A force balance under water is joined to its support by a 1:10 taper. This part pulls the taper home and must also push it apart again, without a blow or a pull on the gauges.

All positions are from the balance's end face, positive away from the balance:
- Balance: male thread M39 × 1.5 from -18 to 0, stainless.
- Support, also stainless: collar of 37 mm diameter from 3 to 9, then a 34 mm shaft. A retaining ring, 39.9 mm outside, has its near face at 16.1.
- The part goes on over the shaft before the ring, and stays captive.
- Slack leads pass outside a 55 mm diameter; a spanner reaches in from the side.
- Working load along the axis is 50 N. The taper takes the bending.
- Fresh water. Make two a year.

Two stainless neighbours would gall a stainless thread, so this is phosphor bronze, turned and threaded from bar.

The M39 × 1.5 thread runs from -14 to 3 and overlaps the balance's thread by 14 mm. A 39.6 mm relief follows, to give the threading tool its run-out and to house the collar. At 9 mm the bore steps down to 34.4 mm. This shoulder bears on the back of the 37 mm collar and pulls the taper in.

The nut ends at 15 mm, 1.1 mm short of the retaining ring. Unscrewed, it closes that gap, bears on the ring and jacks the taper out.

The outside is 50 mm, which stays clear of the leads, with two flats 46 mm across and 12 mm long for a spanner.

The model, in build123d:

```python
"""Draw nut."""

from math import cos, hypot, radians, sin
from build123d import *

def circle(diameter, count, first=0):
    """Evenly spaced places on a pitch circle."""
    return [(diameter / 2 * cos(radians(a)), diameter / 2 * sin(radians(a))) for a in spaced(count, first)]


def spaced(count, first=0):
    return [first + k * 360 / count for k in range(count)]


def bored(d, start, end, chamfer=0.5):
    return [(d, start, chamfer), (d, end, chamfer)]


STING_D = 34
TIP_COLLAR = (37, 3, 9)
NUT_THREAD, NUT_D, NUT_BORE, NUT_FLATS, NUT_Z, NUT_RELIEF = 39, 50, STING_D + 0.4, 46, (-14, 15), (39.6, 3)  # M39 x 1.5
DRAW_NUT = (bored(NUT_D, *NUT_Z, 1), [(NUT_THREAD, NUT_Z[0], 0.5), (NUT_THREAD, NUT_RELIEF[1]), (NUT_RELIEF[0], NUT_RELIEF[1]), (NUT_RELIEF[0], TIP_COLLAR[2]),
                                      (NUT_BORE, TIP_COLLAR[2]), (NUT_BORE, NUT_Z[1], 0.3)])
NUT_FLAT_L = 12
BELOW = (Align.CENTER, Align.CENTER, Align.MAX)


def contours(outside, inside=None):
    """Outer and inner contour of a turned piece as (diameter, z, arc radius), with the chamfers worked out."""
    inside = inside or [(0, outside[0][1]), (0, outside[-1][1])]
    floor, lid = ([(0, outside[end][1])] * (outside[end][0] > 0 == inside[end][0] and inside[end][1] != outside[end][1]) for end in (0, -1))
    outside = floor + outside + lid
    loop, result = [(*p, 0, 0)[:4] for p in outside + inside[::-1]], ([], [])
    for k, (d, z, chamfer, radius) in enumerate(loop):
        side = result[k >= len(outside)]
        if not chamfer:
            side.append((d, z, radius))
            continue
        for d2, z2, _, _ in (loop[k - 1], loop[(k + 1) % len(loop)]):
            share = chamfer / hypot((d2 - d) / 2, z2 - z)
            side.append((d + (d2 - d) * share, z + (z2 - z) * share, 0))
    return result[0], result[1][::-1]


def half_section(outside, inside=None):
    outer, inner = contours(outside, inside)
    with BuildSketch(Plane.XZ) as section:
        with BuildLine():
            for side in (outer, inner):
                for (d1, z1, _), (d2, z2, radius) in zip(side, side[1:]):
                    if radius:
                        RadiusArc((d1 / 2, z1), (d2 / 2, z2), -radius)
                    else:
                        Line((d1 / 2, z1), (d2 / 2, z2))
            for end in (0, -1):
                if outer[end][:2] != inner[end][:2]:
                    Line((outer[end][0] / 2, outer[end][1]), (inner[end][0] / 2, inner[end][1]))
        make_face()
    return section.sketch


def up(spots, z):
    """Places on a face that looks up."""
    return [Location((x, y, z)) for x, y in spots]


with BuildPart() as part:
    revolve(half_section(*DRAW_NUT), Axis.Z)
    with Locations(*up(circle(NUT_FLATS + 10, 2), NUT_Z[1])):
        Box(10, NUT_D, NUT_FLAT_L, align=BELOW, mode=Mode.SUBTRACT)

result = part.part
```
